- Job: enclose a servo motor's brake, hold the rear shaft bearing and carry the encoder. 20,000 a year.
- Datum: front face, z = 0, and the shaft axis.
- Front: a centre plate's 53.97 mm spigot enters 4 mm. A 1 mm O-ring in its groove, from z = 0.9 to 2.2, seals against the housing's bore. M3 tie screws at (26, 14.5) and its quarter turns reach in 5.5 mm. A 2 mm clocking dowel at (14.5, 26) reaches in 4 mm.
- Brake inside: 50.8 mm diameter to z = 31.5; three screw heads, out to 25.1 mm radius, to z = 33.9.
- Bearing: 26 mm outside, from z = 33.5 to 41.5, free to slide; a 1.4 mm wave washer behind pushes with 40 N. Radial load 92 N.
- Rear: cover gasket at z = 39.5, bore 52 mm; M3 cover screws at (14.5, 26) and its quarter turns. Encoder base at z = 45, with a 20.97 mm pilot and two M3 screws at 21.7 mm radius, 165 and 345 degrees.
- Outline: 60 mm square, corners clear beyond 19 mm from both centrelines.

The bearing must run true to the front spigot, and the rest is enclosure with many fixed faces. At 20,000 a year I die-cast it in A380 and machine only what mates.

The outside has 0.8 degrees of draft and the brake's room 1.8 degrees. That room still clears the 50.8 mm brake by 0.3 mm a side at its rear end. The 54 mm front register and the 26 mm bearing seat are bored in one chucking, so their alignment doesn't depend on re-clamping.

The seat is 9.9 mm long, for the bearing, its washer and 0.5 mm of lead. A wall of about 3 mm surrounds it. Behind it, a lip with a 21 mm bore backs the washer and also centres the encoder base.

The rear wall is cored to 4 mm between six 2 mm ribs, which tie the bearing's boss to the outer wall without a thick lump of metal. Two bosses remain among them for the encoder's screws.

CAD program (CadQuery, mm):

```python
"""Brake housing."""

import math
import cadquery as cq

SQUARE = 60
RELIEF_FLANK, RELIEF_R, EDGE_R = 19, 6, 1.5  # corner reliefs for the key of the mounting screws
HOUSING_AT = 63
GASKET_AT = 102.5
LOBE_LONG, LOBE_SHORT = 26, 14.5  # centre of a screw in a lobe of the section
STOCK, CAST_R = 0.5, 0.8  # on the machined faces of a casting, and in its inside corners
NOSE, LEAD, BREAK = 0.4, 0.5, 0.3  # corners of turned sections: a radius, two chamfers
PITCH = {2: 0.4, 2.5: 0.45, 3: 0.5}
MOUTH, DRILL_POINT = 0.2, 140  # chamfer of tapped and reamed holes, and the drills' angle
CLOCKING_HOLE = (2.2, 5)  # diameter and depth for a dowel's free end: the spigot centres, and the dowel only clocks
CORE_DRAFT = 3.5
TIE_THREAD = 6.5
REAR_BEARING = (10, 26, 8)
REAR_BEARING_AT = 96.5
WAVE_H = 1.4
STATOR_OD = 54
HOUSING_DRAFT = 0.8
ROOM_DRAFT = 1.8
REAR_SPIGOT_H = 4
BOSS_D = 6.6
REGISTER_D, ENCODER_AT, REAR_WALL, SEAT_BOSS_D, LIP_BORE = 51.6, 108, 4, 32, 21
RIBS, RIB_T, RIB_DRAFT, BASE_THREAD = 6, 2, 4.5, 6.5
HEAD_ANGLE = 120
BASE_SCREW_R = 21.7
BASE_SCREW_ANGLE = 45
COVER_THREAD = 9


def quarter_turns(x, y):
    return [(x, y), (-y, x), (-x, -y), (y, -x)]


def polar(r, degrees):
    return r * math.cos(math.radians(degrees)), r * math.sin(math.radians(degrees))


def turn(degrees):
    return cq.Location((0, 0, 0), (0, 0, 1), degrees)


TIE_SCREWS = quarter_turns(LOBE_LONG, LOBE_SHORT)
COVER_SCREWS = quarter_turns(LOBE_SHORT, LOBE_LONG)
DOWEL = COVER_SCREWS[0]
BASE_SCREWS = [polar(BASE_SCREW_R, HEAD_ANGLE + BASE_SCREW_ANGLE + a) for a in (0, 180)]


def tan(degrees):
    return math.tan(math.radians(degrees))


def outline():
    """The body's section: a square with a relief in each corner."""
    side = 2 * (SQUARE - RELIEF_FLANK)
    return (
        cq.Sketch()
        .rect(SQUARE, SQUARE)
        .push(quarter_turns(SQUARE, SQUARE))
        .rect(side, side, mode="s")
        .reset()
        .vertices(">X or <X or >Y or <Y")
        .fillet(EDGE_R)
        .reset()
        .vertices(cq.selectors.BoxSelector((-20, -20, -1), (20, 20, 1)))
        .fillet(RELIEF_R)
        .reset()
    )


def turned(corners):
    """A solid turned about Z from (radius, z) corners."""
    return cq.Workplane("XZ").polyline(corners).close().revolve(360, (0, 0, 0), (0, 1, 0))


def cone(d, z0, z1, draft):
    """A boss or core of diameter d at z0 that narrows toward z1."""
    return turned([(0, z0), (d / 2, z0), (d / 2 - abs(z1 - z0) * tan(draft), z1), (0, z1)])


def level(part, z):
    return part.edges().filter(lambda e: abs(e.Center().z - z) < 0.01)


def blind_hole(d, depth, drill, deeper):
    """A chamfered hole down from z = 0, finished to d and depth, with its pilot drill's point below."""
    bottom = depth + deeper
    pilot = [(drill / 2, -depth), (drill / 2, -bottom)] if deeper else []
    return turned([(0, 0), (d / 2 + MOUTH, 0), (d / 2, -MOUTH), (d / 2, -depth), *pilot,
                   (0, -bottom - drill / 2 / tan(DRILL_POINT / 2))])


def tapped(size, depth):
    return blind_hole(size, depth, size - PITCH[size], 3 * PITCH[size])


def clocking_hole():
    return blind_hole(*CLOCKING_HOLE, CLOCKING_HOLE[0], 0)


def flipped(hole):
    return hole.rotate((0, 0, 0), (1, 0, 0), 180)


HOUSING_LENGTH = GASKET_AT - HOUSING_AT
HOUSING_END = ENCODER_AT - HOUSING_AT
SEAT_MOUTH = REAR_BEARING_AT - HOUSING_AT - 0.5
SEAT_FLOOR = REAR_BEARING_AT - HOUSING_AT + REAR_BEARING[2] + WAVE_H
SEAT_R = REAR_BEARING[1] / 2
TURNING_R = 0.62 * SQUARE

# What the lathe takes off
HOUSING_FRONT = [(STATOR_OD / 2 - 2, 0), (TURNING_R, 0), (TURNING_R, -1), (STATOR_OD / 2 - 2, -1)]
HOUSING_MOUTH = [(0, 0), (STATOR_OD / 2 + LEAD, 0), (STATOR_OD / 2, LEAD),
                 (STATOR_OD / 2, REAR_SPIGOT_H + 0.5), (0, REAR_SPIGOT_H + 0.5)]
HOUSING_SEAT = [(0, SEAT_MOUTH - 1), (SEAT_BOSS_D / 2 + 1, SEAT_MOUTH - 1), (SEAT_BOSS_D / 2 + 1, SEAT_MOUTH),
                (SEAT_R + LEAD, SEAT_MOUTH), (SEAT_R, SEAT_MOUTH + LEAD), (SEAT_R, SEAT_FLOOR),
                (LIP_BORE / 2, SEAT_FLOOR), (LIP_BORE / 2, HOUSING_END + 1), (0, HOUSING_END + 1)]
HOUSING_REAR = [(LIP_BORE / 2 - 1, HOUSING_END), (REGISTER_D / 2 - BREAK, HOUSING_END),
                (REGISTER_D / 2, HOUSING_END - BREAK), (REGISTER_D / 2, HOUSING_LENGTH),
                (TURNING_R, HOUSING_LENGTH), (TURNING_R, HOUSING_END + 1), (LIP_BORE / 2 - 1, HOUSING_END + 1)]


def brake_housing_casting():
    step, roof = HOUSING_LENGTH - REAR_WALL, HOUSING_END - REAR_WALL
    casting = (
        cq.Workplane("XY", origin=(0, 0, -STOCK))
        .placeSketch(outline())
        .extrude(HOUSING_LENGTH + 2 * STOCK, taper=HOUSING_DRAFT)
        .union(cone(REGISTER_D + 2.5 * STOCK, HOUSING_LENGTH + STOCK, HOUSING_END + STOCK, 2.2))
        .cut(cone(STATOR_OD - STOCK, -STOCK, step, ROOM_DRAFT))
    )
    casting = level(casting, step).fillet(CAST_R)
    casting = casting.union(cone(SEAT_BOSS_D - 0.2, step, SEAT_MOUTH - STOCK, CORE_DRAFT))

    # cored between ribs from the bearing's boss to the wall, drawn with the first rib along X
    section = (
        cq.Sketch()
        .circle(REGISTER_D / 2 - 0.7 * REAR_WALL)
        .circle(SEAT_BOSS_D / 2, mode="s")
        .push([turn(360 / RIBS * k) for k in range(RIBS // 2)])
        .rect(SQUARE, RIB_T, mode="s")
        .reset()
        .push([turn(a - 180 / RIBS) * cq.Location((BASE_SCREW_R, 0, 0)) for a in (0, 180)])
        .circle(BOSS_D / 2, mode="s")
        .reset()
        .vertices()
        .fillet(1.5)
        .reset()
    )
    pockets = (
        cq.Workplane("XY", origin=(0, 0, step))
        .placeSketch(section)
        .extrude(roof - step, taper=RIB_DRAFT)
        .rotate((0, 0, 0), (0, 0, 1), HEAD_ANGLE + BASE_SCREW_ANGLE + 180 / RIBS)
    )
    casting = level(casting.cut(pockets), roof).fillet(CAST_R)
    return (
        casting
        .cut(cone(REAR_BEARING[1] - STOCK, SEAT_MOUTH - STOCK, SEAT_FLOOR - STOCK, 3.1))
        .cut(cone(LIP_BORE - STOCK, SEAT_FLOOR - STOCK, HOUSING_END + STOCK, 6))
    )


housing = (
    brake_housing_casting()
    .cut(turned(HOUSING_FRONT))
    .cut(turned(HOUSING_MOUTH).edges(">Z").fillet(NOSE))
    .cut(turned(HOUSING_SEAT))
    .cut(turned(HOUSING_REAR))
)
for x, y in TIE_SCREWS:
    housing = housing.cut(flipped(tapped(3, TIE_THREAD)).translate((x, y, 0)))
housing = housing.cut(flipped(clocking_hole()).translate((*DOWEL, 0)))
for x, y in COVER_SCREWS:
    housing = housing.cut(tapped(3, COVER_THREAD).translate((x, y, HOUSING_LENGTH)))
for x, y in BASE_SCREWS:
    housing = housing.cut(tapped(3, BASE_THREAD).translate((x, y, HOUSING_END)))

result = housing
```
